A pair of these, one on each side, holds the tail boom on a helicopter's box frame. That makes 600 a year, and both sides should use the same piece.

Put the origin at the foremost frame bolt, x aft and z up. The frame's side has M6 threads at (0, 0), (80, 0) and (155, 0); the last is shared with a brace that lies outside your part. The boom is gripped by two rings whose flat sides are flush with the frame's. They offer M6 threads at (32, 204), (168, 204) and (168, 76).

In a hard landing the boom and tail put about 325 N m on each bracket, in its own plane. The tail rotor's push adds about 0.9 kN fore and aft. It is exposed to rain and spray.

Frame and rings are flush, so the bracket can be a flat plate, and a flat plate fits either side. I cut it by laser from 3 mm 6061-T6. At 196 × 230 mm it is small enough to be tumbled; powder coat keeps off the spray.

The 325 N m becomes a pair of forces: 2.4 kN at the ring bolts, 136 mm apart, and 2.1 kN at the outer feet, 155 mm apart. On 3 mm of plate an M6 bolt then bears with 133 MPa, which 6061 takes well.

The plate stays full height behind and is cut back at the upper front corner, where there is nothing to hold. A triangular window takes out about 50 g. It points downward, so what remains is two legs that widen toward the frame, where the moment is carried. Six 6.6 mm holes give the fitter a little room to line up the boom.

The part in build123d (millimetres):

```python
"""Boom bracket, drawn flat in the helicopter's own measures: x forward, y up, the thickness along z.

The foremost frame bolt is at (-380, 430), so the brief's (x, z) is (-380 - x, 430 + z) here.
"""

from build123d import *

PLATE = 3
Z = Vector(0, 0, 1)
SIDES = (1, -1)
CLEAR = {3: 3.4, 4: 4.5, 5: 5.5, 6: 6.6, 8: 9, 10: 11}
CUT = Mode.SUBTRACT


def outline(corners):
    """A face through corners (u, v) or (u, v, radius)."""
    turn = sum(a[0] * b[1] - a[1] * b[0] for a, b in zip(corners, [*corners[1:], corners[0]]))
    face = Face(Wire.make_polygon([c[:2] for c in (corners if turn > 0 else corners[::-1])]))
    for u, v, radius in (c for c in corners if len(c) > 2):
        face = face.fillet_2d(radius, [face.vertices().sort_by_distance((u, v, 0))[0]])
    return face


def disc(u, v, d):
    return Face(Wire.make_circle(d / 2, Plane((u, v, 0))))


def plan(corners, z0, z1, mode=Mode.ADD):
    """Extrudes an outline in (x, y)."""
    return extrude(Pos(0, 0, z0) * outline(corners), z1 - z0, dir=Z, mode=mode)


BOOM_ROOT_Z = 570
RING_XS = (-412, -548)
RING_BOLT_Z = 64
MOUNT_Z = 430
BRACKET_FEET = (-380, -460, -535)


def plate(corners, round_holes=(), windows=(), thick=PLATE):
    """A flat piece about its middle plane."""
    with BuildPart() as piece:
        plan(corners, -thick / 2, thick / 2)
        extrude([*(disc(*hole) for hole in round_holes), *(outline(w) for w in windows)], thick, both=True, mode=CUT)
    return piece.part


RING_BOLTS = [(RING_XS[0], BOOM_ROOT_Z + RING_BOLT_Z), *((RING_XS[1], BOOM_ROOT_Z + s * RING_BOLT_Z) for s in SIDES)]

edge = [(-366, MOUNT_Z - 12, 8), (-366, 470, 20), (-398, 520, 20), (-398, 648, 8), (-562, 648, 8), (-562, MOUNT_Z - 12, 8)]
bolts = [*((x, MOUNT_Z, CLEAR[6]) for x in BRACKET_FEET), *((x, z, CLEAR[6]) for x, z in RING_BOLTS)]

result = plate(edge, bolts, [[(-436, 622, 8), (-540, 622, 8), (-490, 500, 8)]])
```
